Half of a tilt axle inside a sealed, dry camera housing. Your shaft joins the camera's cradle to a bearing in the end cap and carries the gear that turns it.

Distances are from the camera's centre along the axis. The aluminium cradle's face is at 22, with a reamed 8 mm hole that opens after 8 mm into the camera's bore; the camera's barrel reaches out to 14, and your shaft must stop short of it. The gear has a 10 bore and sits from 22.5 to 34.5; its M3 set screw bears on your shaft, and it is slid on from the bearing end. The bearing, 8 × 16 × 5 with an inner ring 10.6 across, has its near face at 63. The recess behind it ends at 69.

Sea pressure and cold bring the two end bearings up to 0.7 closer together. The axle must never be squeezed; you own half of that play. Peak torque: 0.3 N m. Yearly need: 100.

I turn it in one piece from 316 stainless bar, which stays clean if the housing ever sweats.

The inner end is knurled to 8.06 and pressed 7 deep into the 8 mm hole. At peak torque the knurl carries 0.3 / 0.004 = 75 N. From the cradle's face the shaft is 9.98 for 15 mm, as the gear's seat. Beyond that it drops to 9.6, so the gear slides over freely and only fits tightly where it belongs.

The shoulder stands at 62.4, 0.6 short of the bearing. With the same at the other end the axle has 1.2 of float, against 0.7 of closing. At 9.6 the shoulder touches the inner ring only. The journal is 7.98, so it slides in the bearing, and the shaft ends at 68: even pushed fully outward it keeps 0.4 from the recess.

The model, in build123d:

```python
"""Drive stub."""

from build123d import *

CAP_FLOOR = -2
PORT_HALF = 65
CAMERA_FLOOR = PORT_HALF + CAP_FLOOR
TILT_FLOAT = 1.2  # end float of the cradle: depth dishes the caps, and depth and cold shorten the clear tube
CRADLE_X = (-22, 46)


def turned(outside, inside=None):
    """Half section from outlines of (diameter, z); a third number is the radius of the arc that leads to the point."""
    points = outside + (inside[::-1] if inside else [(0, z) for d, z, *_ in (outside[-1], outside[0]) if d])
    with BuildSketch(Plane.XZ) as sketch:
        with BuildLine():
            for a, b in zip(points, points[1:] + points[:1]):
                if len(b) == 3:
                    RadiusArc((a[0] / 2, a[1]), (b[0] / 2, b[1]), b[2])
                else:
                    Line((a[0] / 2, a[1]), (b[0] / 2, b[1]))
        make_face()
    return sketch.sketch


def stub_outline(start):
    """From the knurled end that is pressed into the cradle to the journal."""
    step, shoulder = min(start + 16, CAMERA_FLOOR - 13), CAMERA_FLOOR - TILT_FLOAT / 2
    return [(7.4, start - 7), (8.06, start - 6.2), (8.06, start), (9.98, start), (9.98, step - 1), (9.6, step), (9.6, shoulder), (7.98, shoulder),
            (7.98, CAMERA_FLOOR + 4.5), (7, CAMERA_FLOOR + 5)]


with BuildPart() as stub:
    revolve(turned(stub_outline(-CRADLE_X[0])), Axis.Z)

result = stub.part
```
